At each end of a swivel drive's stroke a pin meets a small hard plate, 13 mm wide and 8 mm high, and this part is the spring behind that plate. It must hold the plate on its shoulders with about 300 N, so that the drive's own 113 N cannot move it. When a load of 0.8 J coasts in, it must give way by no more than 2.5 mm, keep the force under 1,000 N and push the plate back. The pocket behind the plate is 8.8 mm long in the direction of the push, 18.2 mm wide and 8.5 mm deep, and is loaded from its open side. That side stays open toward the gears, so the part is glued to the plate and to the pocket. Gear grease gets in. With two in every drive, that makes 4,000 a year.

A steel spring would throw the load back. A rubber block fits and damps. NBR stands the grease, and 90 Shore A gives the force from a small section.

The block is 10 mm long when free and 8.8 mm when fitted. That 12 % squeeze should give the 300 N, which is 3.1 MPa on its 12 x 8 mm section. I estimate 1.6 mm more travel and 850 N for the 0.8 J; both need a test. Rubber that stays squeezed slackens over the years: if 40 % of the 300 N goes, 180 N is left, still more than the drive's 113 N.

Rubber keeps its volume, so it must bulge. At 12 mm wide it has 3.1 mm free on each side of the pocket.

The outline is cut by water jet from 12 mm sheet. A steel-rule die would cost less, but it leaves hollow edges in rubber this thick and hard, and the squeeze hangs on the block's length. Two 1.5 mm bevels at the far end help the squeezed block into its pocket.

CAD program (build123d, mm):

```python
"""Buffer. At its free length, along x from the hard plate."""

import math
from build123d import *

STOP_H = 8
BUFFER_W = 12
BUFFER_L = 10
BUFFER_LEAD_IN = 1.5


def chamfered(points):
    """A closed outline whose corners are cut back by their third number."""
    out = []
    for k, (a, b, *cut) in enumerate(points):
        for near in (points[k - 1], points[(k + 1) % len(points)]) if cut else ():
            share = cut[0] / math.dist((a, b), near[:2])
            out.append((a + (near[0] - a) * share, b + (near[1] - b) * share))
        if not cut:
            out.append((a, b))
    return out


BUFFER_OUTLINE = [(0, -STOP_H / 2), (0, STOP_H / 2), (BUFFER_L, STOP_H / 2, BUFFER_LEAD_IN), (BUFFER_L, -STOP_H / 2, BUFFER_LEAD_IN)]

with BuildPart() as buffer:
    with BuildSketch():
        Polygon(*chamfered(BUFFER_OUTLINE)[::-1], align=None)
    extrude(amount=BUFFER_W)

result = buffer.part
```
